- Carries the rear bearings of a 12,000 rpm motor spindle and closes the motor room. 300 a year.
- Datum: rear end of the motor housing, forward positive; angles from level.
- Housing: 60 mm bore; M4 threads on a 69 mm circle at 135°, 225° and 315°.
- Two bearings 15 x 32 x 9 from -6.5 to 11.5, 138 N radial; they must follow 0.14 mm of heat growth. A 2.5 mm wave spring pushes them from in front.
- Shaft seal 20 x 35 x 5 behind them; 20 mm shaft in front.
- Winding head from 19 mm forward, 40 mm inside.
- Cooling air passes between 70 and 77 mm diameter, except at four 11 mm lands at 45°.
- Six leads arrive from behind at 45°, 33.4 mm out, in a plastic nozzle 8.4 x 6.4, 3 long.
- Inside: an M4 earth terminal.
- Tail cap: three M3 on a 64 mm circle at 0°, 120° and 240°.

Bearings have to slide in this bore for years, so I choose C45 steel over aluminium. It is turned, notched and drilled, then bearing seat and pilot are ground in one holding to keep them concentric.

The bore is 32.02 mm, 0.02 over the bearings, so the wave spring can move them as the shaft grows. It ends in a lip with a 21 mm hole, which backs the spring and clears the shaft by 0.5 mm. The hub round it is 37 mm across and ends at 17 mm, 2 mm short of the winding head.

The flange is 12 mm thick, enough for the seal's seat and the tail cap's threads. Its outline repeats the housing's: a 70 mm root with four lugs, so the air runs straight past.

Three lugs take screws. The fourth takes the leads: a shallow seat for the nozzle with 0.3 mm of sealant round it, then a slot leading inward to the motor room. The earth thread sits on the spigot's inner face, out of the air.

The part in build123d (millimetres):

```python
"""Rear carrier. The flange's front face is z = 0; the bearings slide in its bore, in front of the shaft seal."""

from math import cos, radians, sin
from build123d import *

EDGE = 0.4
PITCH = {3: 0.5, 4: 0.7, 5: 0.8, 6: 1}
CLEAR = {3: 3.4, 4: 4.5, 6: 6.6, 8: 9}
SLEEVE_BORE = 77
CORE_X = -51
CORE_REAR_BORE = 60
ROOT_D, LUGS, LUG_ANGLE, LUG_W, LUG_FILLET = 70, 4, 45, 11, 3.5
LUG_CIRCLE = 69
CARRIER_PLAY = 0.04
REAR_BEARING = (15, 32, 9)
REAR_FLANGE_D = SLEEVE_BORE - 0.3
REAR_FLANGE_T = 12
REAR_SPIGOT_L = 4
REAR_HUB_D, REAR_HUB_L, REAR_LIP_D = 37, 17, 21
SHAFT_SEAL = (20, 35, 5)  # for a seat and a land to DIN 3760
REAR_CARRIER_X = CORE_X - REAR_FLANGE_T
REAR_BEARING_X, WAVE_L, REAR_SEAT = REAR_CARRIER_X + SHAFT_SEAL[2] + 0.5, 2.5, REAR_BEARING[1] + 0.02
WAVE_X = REAR_BEARING_X + 2 * REAR_BEARING[2]
TAIL_SCREWS = 3
TAIL_CIRCLE = 64
TAIL_TAP = 7
DUCT_AT = 33.4
DUCT_H = 4.2
DUCT_CORNER = 1.5
DUCT_WALL = 1.1
NOZZLE_W, NOZZLE_L, SEALANT, LEAD_WAY_W = 6.2, 3, 0.3, 7
LEAD_PITCH = 1.9
LEAD_AT = 25.5
EARTH_TAP = 6.5
EARTH_BEND, EARTH_HEADING, BARREL_ANGLE, BARREL_L, BARREL_AT = 5.5, -27, 45, 5, (6, 1.5)
DOWN = (Align.CENTER, Align.CENTER, Align.MAX)


class Round(float):
    """Marks a corner of a section that is rounded rather than chamfered."""


def half_section(*corners):
    """The sketch of a round piece: corners (diameter, z), with a chamfer or a Round as third number."""
    with BuildSketch(Plane.XZ) as sketch:
        with BuildLine():
            Polyline(*[(d / 2, z) for d, z, *_ in corners], close=True)
        make_face()
        for d, z, size in (corner for corner in corners if len(corner) == 3):
            vertex = sketch.vertices().sort_by_distance((d / 2, z, 0))[0]
            (fillet if isinstance(size, Round) else chamfer)(vertex, float(size))
    return sketch.sketch


def drill(d, depth, lead=0):
    """A hole down from each current location, with a lead-in chamfer."""
    Cylinder(d / 2, depth, align=DOWN, mode=Mode.SUBTRACT)
    if lead:
        Cone(d / 2, d / 2 + lead, lead, align=DOWN, mode=Mode.SUBTRACT)


def tap(d, depth):
    """A blind thread; its core hole goes three pitches deeper."""
    drill(d, depth)
    drill(d - PITCH[d], depth + 3 * PITCH[d])


def top(z):
    return Pos(0, 0, z)


def underside(z):
    return Pos(0, 0, z) * Rot(180, 0, 0)


def circle(d, count, start=0):
    """Points of a hole circle."""
    return [(d / 2 * cos(radians(start + 360 * k / count)), d / 2 * sin(radians(start + 360 * k / count))) for k in range(count)]


def on_face(face, points):
    """Locations at these X, Y on a top or an underside."""
    return Locations(*[Pos(x, y) * face for x, y in points])


LUG_HOLES = circle(LUG_CIRCLE, LUGS, LUG_ANGLE)
REAR_LUG_HOLES = LUG_HOLES[1:]  # the leads pass through the first lug
TAIL_HOLES = circle(TAIL_CIRCLE, TAIL_SCREWS)
BOX_TURN = LUG_ANGLE - 90
MOTOR_ROOM_X = CORE_X + REAR_SPIGOT_L
BARREL_MOUTH = (BARREL_AT[0] + BARREL_L * cos(radians(BARREL_ANGLE)), BARREL_AT[1] + BARREL_L * sin(radians(BARREL_ANGLE)))
EARTH_START = Pos(LEAD_PITCH, LEAD_AT - LEAD_PITCH / 2, MOTOR_ROOM_X) * Rot(0, 0, EARTH_HEADING)
EARTH_LUG_AT = Rot(0, 0, BOX_TURN) * EARTH_START * Pos(EARTH_BEND * (1 - cos(radians(BARREL_ANGLE + 90))) + BARREL_MOUTH[0], 0, 0)
EARTH_AT = tuple(EARTH_LUG_AT.position)[:2]


def lug_outline(d):
    """A disc with four lugs out to the diameter d; the cooling air passes between them."""
    with BuildSketch() as outline:
        Circle(ROOT_D / 2)
        with PolarLocations(0, LUGS, LUG_ANGLE):
            Rectangle(d, LUG_W, align=(Align.MIN, Align.CENTER))
        fillet([v for v in outline.vertices() if abs(Vector(v).length - ROOT_D / 2) < 1e-3 and min(abs(v.X), abs(v.Y)) > 1], LUG_FILLET)
        Circle(d / 2, mode=Mode.INTERSECT)
    return outline.sketch


def duct_section(width, more=0):
    """Across the duct's inside, or so much more all round."""
    with BuildSketch() as sketch:
        RectangleRounded(width + 2 * more, DUCT_H + 2 * more, DUCT_CORNER + more)
    return sketch.sketch


def lead_pocket():
    """The way in the rear carrier from the duct inward to the motor room, with the duct on +Y."""
    inner, outer = LEAD_AT - LEAD_WAY_W / 2, DUCT_AT + DUCT_H / 2 + SEALANT
    with BuildSketch() as sketch, Locations((0, (inner + outer) / 2)):
        RectangleRounded(LEAD_WAY_W, outer - inner, 3.2)
    return sketch.sketch


spigot, bore, lip = CORE_REAR_BORE - CARRIER_PLAY, REAR_SEAT, WAVE_X + WAVE_L - CORE_X
with BuildPart() as carrier:
    extrude(lug_outline(REAR_FLANGE_D), -REAR_FLANGE_T)
    revolve(half_section((0, 0), (spigot, 0), (spigot, REAR_SPIGOT_L, 0.6), (REAR_HUB_D, REAR_SPIGOT_L), (REAR_HUB_D, REAR_HUB_L, EDGE), (0, REAR_HUB_L)), Axis.Z)
    rear, turn = underside(-REAR_FLANGE_T), Rot(0, 0, BOX_TURN)
    with Locations(rear):
        drill(SHAFT_SEAL[1], SHAFT_SEAL[2], 0.6)
        drill(REAR_LIP_D, REAR_FLANGE_T + REAR_HUB_L)
    with Locations(underside(SHAFT_SEAL[2] - REAR_FLANGE_T)):
        drill(bore, REAR_FLANGE_T - SHAFT_SEAL[2] + lip, EDGE)
    with on_face(rear, REAR_LUG_HOLES):
        drill(CLEAR[4], REAR_FLANGE_T)
    with on_face(rear, TAIL_HOLES):
        tap(3, TAIL_TAP)
    with on_face(top(REAR_SPIGOT_L), [EARTH_AT]):
        tap(4, EARTH_TAP)
    extrude(turn * Pos(0, DUCT_AT, -REAR_FLANGE_T) * duct_section(NOZZLE_W, DUCT_WALL + SEALANT), NOZZLE_L + SEALANT, mode=Mode.SUBTRACT)
    extrude(turn * top(NOZZLE_L - REAR_FLANGE_T) * lead_pocket(), REAR_FLANGE_T + REAR_SPIGOT_L, mode=Mode.SUBTRACT)

result = carrier.part
```
